The base of a humanoid robot has two round deck plates, one above the other, with the battery and electronics between them. Six of these parts hold the decks apart and carry everything above.

- Distance between the decks' facing sides: 106 mm.
- Each deck is 6 mm thick and has a 9 mm hole at each of the six places, on the part's axis.
- Once the decks are together, only their outer sides can be reached.
- Load on one part: up to 500 N of pressure or 150 N of pull, and a sixth of a 100 N sideways push.
- Indoors, out of sight.
- 30 a year.

The load is small: 500 N on a 20 mm round bar is 1.6 MPa. What sets the diameter is the joint. Around the deck's 9 mm hole, a 20 mm end leaves a ring 5.5 mm wide to stand on, which keeps the part square to the deck.

I turn it from 6061-T6 bar and face it to 106 mm, since the six lengths decide whether the upper deck lies flat. Both ends have a blind M8 thread, 18 mm deep, so each deck is screwed on from its outer side. A 20 mm screw through the 6 mm deck reaches 14 mm into it. The two drilled holes end well short of each other. The part is the same at both ends and can't be fitted the wrong way up. It stays bare, as it is hidden indoors.

CAD program (build123d, mm):

```python
"""Pillar."""

import math
from build123d import *

X, Y, Z, O = Vector(1, 0, 0), Vector(0, 1, 0), Vector(0, 0, 1), Vector(0, 0, 0)
BOTH = (1, -1)


def sin(degrees):
    return math.sin(math.radians(degrees))


def cos(degrees):
    return math.cos(math.radians(degrees))


def four(u, v, centre=(0, 0)):
    return [(centre[0] + a * u, centre[1] + b * v) for a in BOTH for b in BOTH]


def circle(radius, count, start=0):
    turns = [math.radians(start + 360 * k / count) for k in range(count)]
    return [(radius * math.cos(t), radius * math.sin(t)) for t in turns]


def symmetric(half):
    return half + [(-p[0], *p[1:]) for p in half[::-1] if p[0]]


PITCH = {1.6: 0.35, 3: 0.5, 4: 0.7, 5: 0.8, 6: 1, 8: 1.25, 12: 1.75}
RUN_OUT = 3  # pitches drilled past a blind thread
BOX = 65
SERVO_W = 40
SERVO_NOSE = 18
SERVO_H = 40
SERVO_SIDE = [(-8, -32), (28, -8), (-8, -8)]  # y, z of the M3 holes in each side
SERVO_REAR = four(14, 22, (0, 10))
SMALL_W = 25
SMALL_H = 32
SMALL_SIDE = [(-3, -24), (9, -8)]
DISC_H = 5
DISC_HOLES = circle(7, 4, 45)
SPLINE_TO = 15
HEX_AF = 12.7
ROLL_BEARING_W = 8
ROLL_FLANGE = 1.6
TAPS, REAMED = {}, {}  # each piece's tapped holes and dowel holes: size, mouth, way in, depth
DECK_T = 6
LOWER_Z = 90
PILLAR_D = 20
PILLAR_H = 106
FLOOR_Z = LOWER_Z + 2 * DECK_T + PILLAR_H
CLAMP_X = 155
CLAMP_H = 14.8
CLAMP_HOLES = four(11, 15)
SWING_L = 96
HANGER_HOLES = four(8, 9)
SPRING_Y = -48
RING_T = 10
RING_POSTS = symmetric([(88, -254), (249, -102), (249, 102), (105, 248)])
BATTERY_SIZE = (166, 230, 98)
HOOP_T = 8
HOOP_W = 14
HOOP_PLAY = 0.5
BAR_Z = 24
HOOP_X = (BATTERY_SIZE[0] + HOOP_W) / 2 + HOOP_PLAY
DRIVER_Y = -52
DRIVER_HOLES = four(71, 35)
POWER_Y = -174
POWER_HOLES = four(78, 58) + [(0, 58), (0, -58)]
SAFETY_AT = (-124, 90)
RADIO_AT = (124, 90)
SAFETY_HOLES = [(51, 0), (-51, 0)]
LIDAR_AT = (0, -254)
LIDAR_HOLES = [(25, 0), (-25, 0)]
EDGE_ANGLES, EDGE_R = {"left front": 27.5, "right front": -27.5, "left side": 59, "right side": -59}, 267
EDGE_SENSORS = [(EDGE_R * sin(a), -EDGE_R * cos(a)) for a in EDGE_ANGLES.values()]
EDGE_HOLES = [(15, 0), (-15, 0)]
PANEL_Y = 266
PANEL_SCREWS = [(-73, -20), (73, -20)]
SKIRT_LUG_R = 250
SKIRT_LUG_ANGLES = (12, 78)
TUB_LUGS = [(26, -121), (209, 10), (212, 82), (30, 83)]
POST = 40
POST_HOLES = four(15, 15)
PELVIS_Z, PELVIS_T, SPINE_TOP = 900, 8, 1305
LEG_POST_L, SPINE_L = PELVIS_Z - FLOOR_Z, SPINE_TOP - PELVIS_Z - PELVIS_T
SHEET_T = 3
COMPUTER_Z = 1046
COMPUTER_HOLES = four(66, 36)
MODEM_AT = (-53, 1196)
SPEAKER_AT = (53, 1196)
UNIT_HOLES = [(28, 0), (-28, 0)]
SERVO_BOARD_AT = (0, 1090)
SERVO_BOARD_HOLES = four(55, 43)
NECK_BOARD_AT = (0, 1182)
LIMB_BOARD_HOLES = four(18.5, 29.5)
BELLY_MOUNTS, CHEST_MOUNTS, COLLAR_MOUNTS = four(78, 82, (0, 1078)), [(78, 1214), (-78, 1214)], [(0, 1320)]
MODULE = 1
PINION_TEETH = 18
PITCH_TEETH = 64
BOX_START = 1
PITCH_GEAR_FROM = -12
PITCH_GEAR_SCREWS = circle(25.5, 6)
PITCH_CENTRES = MODULE * (PINION_TEETH + PITCH_TEETH) / 2
BRACKET_FACE = -13
FOOT_TOP = -13
FOOT_UNDER = SERVO_NOSE - PITCH_CENTRES
FOOT_MID = (FOOT_TOP + FOOT_UNDER) / 2
FOOT_SCREWS = (-33, -44)
STUB_SCREWS = circle(12.5, 4, 45)
GUARD_SCREW = (-17, -6)
BOX_SCREWS = [(15, 16), (15, -16)]
ROLL_SPOT = 0.3
ROLL_IN = BOX / 2 - ROLL_SPOT + ROLL_FLANGE - ROLL_BEARING_W
WHEEL_HUB = 10
WHEEL_HUB_D = 25
THRUST_T = 1.8
END_BLOCK_W = 59.92
CHEEK_Y = ROLL_IN + ROLL_BEARING_W + THRUST_T
CHEEK_T = 5
WEB_T = 10
WEB_SCREWS = (-14, 5, 24)
WEB = [(-22, -CHEEK_Y, 2), (32, -CHEEK_Y, 2), (47, -8, 3), (47, 8, 3), (32, CHEEK_Y, 2), (-22, CHEEK_Y, 2)]
CAP_SCREWS, ROLL_SHAFT_L = [(-15, -24), (18, -30)], 2 * (CHEEK_Y + CHEEK_T)
BLOCK_SIZE = (40, 50)
BLOCK_FROM = 2
BLOCK_TO = 29
BLOCK_MID = (BLOCK_FROM + BLOCK_TO) / 2
BLOCK_NARROW, BLOCK_WIDE = 20, 8  # screws from the middle, on the faces 40 and 50 apart
SPINDLE_L = 45
SPINDLE_FLANGE_T = 6
SPINDLE_HOLES = four(7.5, 13)
ADAPTER_T = 12
ADAPTER_SCREWS = (5.5, -5.5)
UPPER_MOUNTS = [(0, -153), (0, -187)]
FORE_MOUNTS = [(0, -76), (0, -136)]
HORN_R = 7
HORN_TOP = 3.3
CUT = Mode.SUBTRACT


def rod(at, way, d, length, start=0):
    """A cylinder that begins `start` along `way` from a point."""
    return Solid.make_cylinder(d / 2, length, Plane(Vector(at) + way * start, z_dir=way))


def profile(outline):
    """A face through corners (u, v) or (u, v, radius)."""
    with BuildSketch(mode=Mode.PRIVATE) as sketch:
        turn = sum(a[0] * b[1] - a[1] * b[0] for a, b in zip(outline, outline[1:] + outline[:1]))
        Polygon(*[p[:2] for p in outline[::1 if turn > 0 else -1]], align=None)
        for u, v, radius in (p for p in outline if len(p) == 3):
            fillet(sketch.vertices().sort_by_distance((u, v, 0))[0], radius)
    return sketch.face()


def turned(outline):
    """A solid of revolution about Z from corners (radius, z)."""
    return Solid.revolve(Plane.XZ * profile(outline), 360, Axis.Z)


def blind(holes):
    """Blind tapped holes, with the tap drill's run-out and point."""
    out = []
    for d, at, way, depth in holes:
        core, drilled = (d - PITCH[d]) / 2, depth + RUN_OUT * PITCH[d]
        out.append(Plane(at, z_dir=way) * turned([(0, 0), (d / 2, 0), (d / 2, depth), (core, depth), (core, drilled), (0, drilled + 0.6 * core)]))
    return out


def side_taps(width, spots):
    return [(3, (s * width / 2, y, z), X * -s, 6.5) for s in BOTH for y, z in spots]


def disc_taps(height):
    return [(3, (x, y, z), way, DISC_H - 0.4) for x, y in DISC_HOLES for z, way in ((DISC_H, -Z), (-height - DISC_H, Z))]


TAPS["Shoulder servo"] = side_taps(SERVO_W, SERVO_SIDE) + [(3, (x, y, -SERVO_H), Z, 6) for x, y in SERVO_REAR]
TAPS["Shoulder servo shaft"] = [(4, (0, 0, SPLINE_TO - 0.2), -Z, 10)]
TAPS["Arm servo"], TAPS["Small servo"] = side_taps(SERVO_W, SERVO_SIDE), side_taps(SMALL_W, SMALL_SIDE)
TAPS["Arm servo output"], TAPS["Small servo output"] = disc_taps(SERVO_H), disc_taps(SMALL_H)


def through(d, centres, thick):
    return [(d, (x, y, thick / 2), -Z, thick) for x, y in centres]


def about(centres, pattern):
    return [(x + u, y + v) for x, y in centres for u, v in pattern]


SKIRT_LUGS = [p for a in SKIRT_LUG_ANGLES for p in circle(SKIRT_LUG_R, 4, 45 + a)]
HANGERS = symmetric([(CLAMP_X, -SWING_L)])
EDGE_SCREWS = [(x + u * cos(a), y + u * sin(a)) for (x, y), a in zip(EDGE_SENSORS, EDGE_ANGLES.values()) for u, _ in EDGE_HOLES]
TAPS["Lower deck"] = (through(6, about(HANGERS, HANGER_HOLES) + symmetric([(CLAMP_X, SPRING_Y)]), DECK_T)
                      + through(4, about([SAFETY_AT, RADIO_AT], [p[::-1] for p in SAFETY_HOLES]) + about([(0, DRIVER_Y)], DRIVER_HOLES), DECK_T)
                      + through(3, about([(0, POWER_Y)], POWER_HOLES) + about([LIDAR_AT], LIDAR_HOLES) + EDGE_SCREWS, DECK_T))
TAPS["Axle clamp"] = [(6, (x, y, CLAMP_H), -Z, CLAMP_H) for x, y in CLAMP_HOLES]
TAPS["Anti-tip ring"] = through(6, RING_POSTS, RING_T)
TAPS["Battery hoop"] = through(4, symmetric([(HOOP_X, BAR_Z)]), HOOP_T) + [(4, (s * HOOP_X, 0, 0), Y, 9) for s in BOTH]
TAPS["Upper deck"] = through(4, SKIRT_LUGS + symmetric(TUB_LUGS) + about([(0, PANEL_Y)], PANEL_SCREWS), DECK_T)
TAPS["Pillar"] = [(8, (0, 0, 0), Z, 18), (8, (0, 0, PILLAR_H), -Z, 18)]
for post, length in (("Leg post", LEG_POST_L), ("Spine", SPINE_L)):
    TAPS[post] = [(6, (x, y, z), way, 16) for x, y in POST_HOLES for z, way in ((0, Z), (length, -Z))]
TAPS["Slot nut"] = [(5, (0, 0, 3), -Z, 10)]
TAPS["Front tray"] = through(3, about([(0, COMPUTER_Z)], COMPUTER_HOLES) + about([MODEM_AT, SPEAKER_AT], UNIT_HOLES), SHEET_T)
TAPS["Rear tray"] = through(3, about([SERVO_BOARD_AT], SERVO_BOARD_HOLES) + about([NECK_BOARD_AT], [p[::-1] for p in LIMB_BOARD_HOLES]), SHEET_T) + through(3, BELLY_MOUNTS + CHEST_MOUNTS, SHEET_T)
SET_SCREW_WAYS = [Vector(cos(30), s * sin(30)) for s in BOTH]
TAPS["Pitch bracket"] = [(4, (s * POST / 2, FOOT_MID, x), X * -s, 9) for s in BOTH for x in FOOT_SCREWS] + [(3, (s * POST / 2, *GUARD_SCREW[::-1]), X * -s, 6) for s in BOTH]
TAPS["Pitch axle"] = [(4, (x, y, BRACKET_FACE), Z, 6) for x, y in STUB_SCREWS]
TAPS["Pitch gear"] = [(4, (x, y, BOX_START), -Z, BOX_START - PITCH_GEAR_FROM) for x, y in PITCH_GEAR_SCREWS]
TAPS["End block"] = [(4, (s * END_BLOCK_W / 2, z, x), X * -s, 8.7) for s in BOTH for x, z in BOX_SCREWS]
TAPS["Gear wheel"] = [(4, tuple(way * WHEEL_HUB_D / 2 - Z * WHEEL_HUB / 2), -way, (WHEEL_HUB_D - HEX_AF) / 2) for way in SET_SCREW_WAYS]
TAPS["Roll shaft"] = [(5, (0, 0, s * ROLL_SHAFT_L / 2), Z * -s, 13) for s in BOTH]
TAPS["Yoke cheek"] = through(3, CAP_SCREWS, CHEEK_T)
TAPS["Yoke web"] = [(4, (x, s * CHEEK_Y, WEB_T / 2), Y * -s, 9) for s in BOTH for x in WEB_SCREWS] + [(3, (WEB[2][0], 0, WEB_T / 2), -X, 7)]
TAPS["Rear collar plate"] = [(3, (x, POST / 2 + SHEET_T, z), -Y, SHEET_T) for x, z in COLLAR_MOUNTS]
TAPS["Bearing block"] = ([(3, (s * BLOCK_SIZE[0] / 2, k * BLOCK_NARROW, BLOCK_MID), X * -s, 6) for s in BOTH for k in BOTH]
                         + [(3, (k * BLOCK_WIDE, s * BLOCK_SIZE[1] / 2, BLOCK_MID), Y * -s, 6) for s in BOTH for k in BOTH])
TAPS["Spindle"] = [(3, (x, y, SPINDLE_L), -Z, SPINDLE_FLANGE_T) for x, y in SPINDLE_HOLES]
TAPS["Flange adapter"] = [(3, (s * SMALL_W / 2, y, ADAPTER_T / 2), X * -s, 6) for s in BOTH for y in ADAPTER_SCREWS]
TAPS["Upper arm plate"], TAPS["Forearm plate"] = through(3, UPPER_MOUNTS, SHEET_T), through(3, FORE_MOUNTS, SHEET_T)
TAPS["Finger servo horn"] = [(1.6, (HORN_R, 0, HORN_TOP), -Z, 2.8)]

with BuildPart() as pillar:
    add(rod(O, Z, PILLAR_D, PILLAR_H))
    add(blind(TAPS["Pillar"]), mode=CUT)

result = pillar.part
```
